Two painted castings meet at the rear of a servo motor, and the joint has to keep out dust and splashes to IP54. Metal stops hold the faces 1 mm apart, give or take 0.1 mm. Positions are from the motor's axis, in mm.

- Outer edge of both faces: radius 44.3 above and below, 46 at the corners; lobes of radius 8.3 at (±22, ±36.5); side flats at x ±44.2, up to y ±29.4. On the +x side the rear casting is cut back to 43.2. Each lobe of the front casting has a small flat for levering the joint open, 7.8 from the lobe's centre.
- Inner edge: radius 40.4; the rear casting also opens to 3.4 radius round each M4 screw.
- Screw heads, 8.5 across, sit in the lobes and must stay clear.
- Four M4 screws pass at (±36, ±21).
- The stops fill the corners beyond x 40.4 and y 22.3.
- The castings are not stiff enough for a hard seal between the screws.
- 110 °C; must open for service.
- 10,000 a year.

The faces never touch, so the seal must fill a gap that varies by a tenth either way. Closed-cell silicone foam does this with little force and stands 110 °C. A sheet of 1.5 mm in a 1 mm gap is squeezed by a third. Even with the gap at 1.1 mm and the sheet 0.2 mm thin, about 15% remains.

A steel-rule die cuts the whole outline in one stroke, which suits soft sheet and costs little.

The outer edge stays 0.2 mm inside the castings' common outline. On the +x side, where the rear casting is cut back, it stands 0.8 mm proud of that one. At the levering flats it stands up to 0.3 mm proud of the front casting, which leaves 2.9 mm of sealing band there. The band is 3.7 mm wide at top and bottom and 3.2 mm round the lobes, where holes of 4.9 mm radius clear the screw heads. The corners are cut away for the stops. Between these and the rear casting's openings at the M4 screws, the sealing band is narrowest, about 1.7 mm. At the M4 screws the openings are only 4.1 mm across, so the screws, once in, keep the foam from shifting.

The part in build123d (millimetres):

```python
"""Gasket."""

from build123d import *

BODY_R = 44
LOBE_X = 22
LOBE_Y = 36.5
WING_X = 40
CORNERS = ((1, 1), (-1, 1), (-1, -1), (1, -1))
LOBES = [(sx * LOBE_X, sy * LOBE_Y) for sx, sy in CORNERS]
CROWN_R, BAND_R, REAR_LOBE_R = 44.3, 46, 8.3
PAD_X, PAD_HALF = 44.2, 29.4
REAR_BLEND_R = 1.2
HOUSING_M = 4
HOUSING_SCREW_X = 36
HOUSING_SCREW_Y = 21
HOUSING_SCREWS = [(sx * HOUSING_SCREW_X, sy * HOUSING_SCREW_Y) for sx, sy in CORNERS]
NOTCH_X = 40.4
NOTCH_Y = 22.3
NOTCH_R = 1.7
ROOM_R = 40.4
LOBE_ROOM_R = 4.9
GASKET_T, GASKET_INSET = 1.5, 0.2  # sponge, squeezed by a third; by 15% at least with sheet 0.2 thin and gap 0.1 wide


def rear_outline(crown=CROWN_R, band=BAND_R, lobe=REAR_LOBE_R, pad=PAD_X, half=PAD_HALF):
    """Crowns between the lobes, wider bands at the corners, and two plain flats."""
    with BuildSketch() as outline:
        Circle(band)
        Rectangle(2 * WING_X, 3 * BODY_R, mode=Mode.INTERSECT)
        Rectangle(2 * LOBE_X, 3 * BODY_R, mode=Mode.SUBTRACT)
        with BuildSketch():
            Circle(crown)
            Rectangle(2 * LOBE_X + 2, 3 * BODY_R, mode=Mode.INTERSECT)
        Rectangle(2 * pad, 2 * half)
        with Locations(*LOBES):
            Circle(lobe)
        fillet([v for v in outline.vertices() if abs(v.X) < pad - 1], REAR_BLEND_R)
    return outline.sketch


def rear_outline_less(inset):
    return rear_outline(*(size - inset for size in (CROWN_R, BAND_R, REAR_LOBE_R, PAD_X, PAD_HALF)))


def corner_blocks(x, y, radius, reach=12):
    """The four corners of the flats, beyond x and y."""
    with BuildSketch() as corners:
        with GridLocations(2 * x + reach, 2 * y + reach, 2, 2):
            RectangleRounded(reach, reach, radius)
    return corners.sketch


def gasket_outline():
    with BuildSketch() as outline:
        add(rear_outline_less(GASKET_INSET))
        add(corner_blocks(NOTCH_X, NOTCH_Y, NOTCH_R), mode=Mode.SUBTRACT)
        Circle(ROOM_R, mode=Mode.SUBTRACT)
        with Locations(*LOBES):
            Circle(LOBE_ROOM_R, mode=Mode.SUBTRACT)
        with Locations(*HOUSING_SCREWS):
            Circle(HOUSING_M / 2 + 0.05, mode=Mode.SUBTRACT)
    return outline.sketch


with BuildPart() as gasket:
    extrude(gasket_outline(), amount=GASKET_T)

result = gasket.part
```
